- Joins the ball nut to the hollow rod of an electric cylinder.
- Datum: its rod end; distances run rearward.
- Rod: 20 mm ground, then a relief groove 2 mm wide and 18.6 mm across, then an M20 x 1 thread 10 mm long; its square end, 18.6 x 15.3 mm within its chamfers, seats at 17.5 mm. Bore 14.5 mm; the air in it must escape.
- Ball nut: M20 x 1 nose from 23 mm, shoulder at 32 mm, then 24 mm across to 58 mm. Screw 12 mm.
- Barrel: bore 40 mm, keyways 8 mm wide, top and bottom.
- To carry: two keys 17 x 8 x 9.5 mm, standing to 23.5 mm radius; a wear band 39.8 x 36.8 x 6 mm; under it a magnet 36.5 x 30 x 3 mm.
- End buffers 169 mm apart in 31 mm pockets; pocket rims 139 mm apart. Stroke 100 mm plus at least 3 mm at each end.
- Thrust 1,357 N, torque 1.27 Nm.
- 1,000 a year.

Rod and nut must line up, or the screw binds. Each gets its own pilot, thread and seat, turned in 6061-T6, so neither thread has to centre anything.

The piston is 59 mm long, which leaves 110 mm of travel, 5 mm spare at each end. Its ends are 29 mm across to enter the buffer pockets. The 39 mm body is 27 mm long and stops 1 mm short of the pocket rims when the buffers are first touched.

The rod's end seats on a 3 mm floor: 1,357 N on 88 mm² is 15 MPa. Between floor and nut a 2.5 mm gap has a 2 mm cross hole, which vents the rod.

The key pockets go down to 14 mm radius and leave 2 mm over the nut's bore. Behind them one stepped groove holds the magnet beneath the band. A radial M4 screw locks the nut.

CAD program (OpenSCAD, mm):

```openscad
// Piston. Rod and ball nut each have their own pilot, thread and seat in it.

$fn = 96;
eps = 0.01;

EDGE = 0.4;  // broken edges
LEAD_IN = 0.5;  // mouths of bores, ends of spigots
M4 = [4, 0.7];
PISTON_THREAD = [20, 1];
RELIEF_W = 2;  // run-out groove of the fine threads
RELIEF_OVER = 0.4;  // how much wider than the thread it is in a bore
KEY_W = 8;
ROD_D = 20;
PISTON_D = 39;
PISTON_L = 27;
NOSE_D = 29;
NOSE_L = 23;
SKIRT_L = 9;
PISTON_TOTAL = NOSE_L + PISTON_L + SKIRT_L;
ROD_PILOT_L = 6;  // H7 on the rod's ground diameter
FLOOR_T = 3;  // the rod's end seats on this floor
FLOOR_BORE = 15;
GAP_L = 2.5;  // between floor and ball nut
ROD_VENT_D = 2;  // a cross hole in the gap vents the hollow rod into the barrel
ROD_SEAT_AT = NOSE_L - GAP_L - FLOOR_T;
ROD_VENT_AT = NOSE_L - GAP_L / 2;
PISTON_RELIEF_D = PISTON_THREAD[0] + RELIEF_OVER;
PISTON_LAND = 1.5;
PISTON_WEB = 1;
BAND_D = 39.8;
BAND_T = 1.5;
BAND_W = 6;
BAND_BORE = BAND_D - 2 * BAND_T;
KEY_L = 17;
KEY_R = 2;
KEY_FLOOR = 14;
KEY_H = 9.5;
KEY_PLAY = 0.06;  // in the barrel's keyway, where the rod twists 0.1 degrees each way
KEY_TIGHT = 0.06;  // in the piston's pocket
KEY_POCKET_W = KEY_W - KEY_PLAY - KEY_TIGHT;
MAGNET_BORE = 30;
MAGNET_W = 3;
KEY_AT = NOSE_L + PISTON_LAND + KEY_L / 2;
BAND_AT = KEY_AT + KEY_L / 2 + PISTON_WEB;
MAGNET_AT = BAND_AT + (BAND_W - MAGNET_W) / 2;
NUT_D = 24;
NUT_NOSE_L = 9;
NUT_SEAT_AT = NOSE_L + NUT_NOSE_L;
NUT_SCREW_AT = NUT_SEAT_AT + 5;

// A disc with both its rims broken.
module disc(d, z0, z1) {
    hull() {
        translate([0, 0, z0]) cylinder(d = d - 2 * EDGE, h = z1 - z0);
        translate([0, 0, z0 + EDGE]) cylinder(d = d, h = z1 - z0 - 2 * EDGE);
    }
}

module bore(d, z0, z1) {
    translate([0, 0, z0]) cylinder(d = d, h = z1 - z0);
}

// A 90 degree countersink at the mouth of a hole that runs from z along way (1 or -1).
module sink(d, z, way, size = LEAD_IN) {
    translate([0, 0, z])
        rotate([way > 0 ? 0 : 180, 0, 0])
            translate([0, 0, -eps])
                cylinder(r1 = d / 2 + size + eps, r2 = d / 2 - size, h = 2 * size + eps);
}

module groove(d, outside, z0, z1) {
    translate([0, 0, z0])
        linear_extrude(z1 - z0)
            difference() {
                circle(d = outside + 2);
                circle(d = d);
            }
}

// A place at radius r whose z points outward.
module radial(angle, r, z) {
    rotate([0, 0, angle]) translate([r, 0, z]) rotate([0, 90, 0]) children();
}

module rounded_rectangle(l, w, r) {
    offset(r = r) square([l - 2 * r, w - 2 * r], center = true);
}

module piston() {
    difference() {
        union() {
            disc(NOSE_D, 0, PISTON_TOTAL);
            disc(PISTON_D, NOSE_L, NOSE_L + PISTON_L);
        }
        groove(BAND_BORE, PISTON_D, BAND_AT, BAND_AT + BAND_W);
        groove(MAGNET_BORE, PISTON_D, MAGNET_AT, MAGNET_AT + MAGNET_W);
        bore(FLOOR_BORE, -eps, PISTON_TOTAL + eps);
        bore(ROD_D, -eps, ROD_PILOT_L);
        bore(PISTON_THREAD[0], ROD_PILOT_L - eps, ROD_SEAT_AT);
        bore(PISTON_RELIEF_D, ROD_SEAT_AT - RELIEF_W, ROD_SEAT_AT);
        bore(PISTON_RELIEF_D, NOSE_L - GAP_L, NOSE_L);
        bore(PISTON_THREAD[0], NOSE_L - eps, NUT_SEAT_AT + eps);
        bore(NUT_D, NUT_SEAT_AT, PISTON_TOTAL + eps);
        sink(NUT_D, PISTON_TOTAL, -1, EDGE);
        sink(ROD_D, 0, 1);
        for (angle = [90, 270])
            radial(angle, KEY_FLOOR, KEY_AT)
                linear_extrude(KEY_H)
                    rounded_rectangle(KEY_L, KEY_POCKET_W, KEY_R);
        radial(180, 0, NUT_SCREW_AT) bore(M4[0], 0, PISTON_D);
        radial(0, 0, ROD_VENT_AT) bore(ROD_VENT_D, -NOSE_D / 2 - eps, NOSE_D / 2 + eps);
    }
}

piston();
```
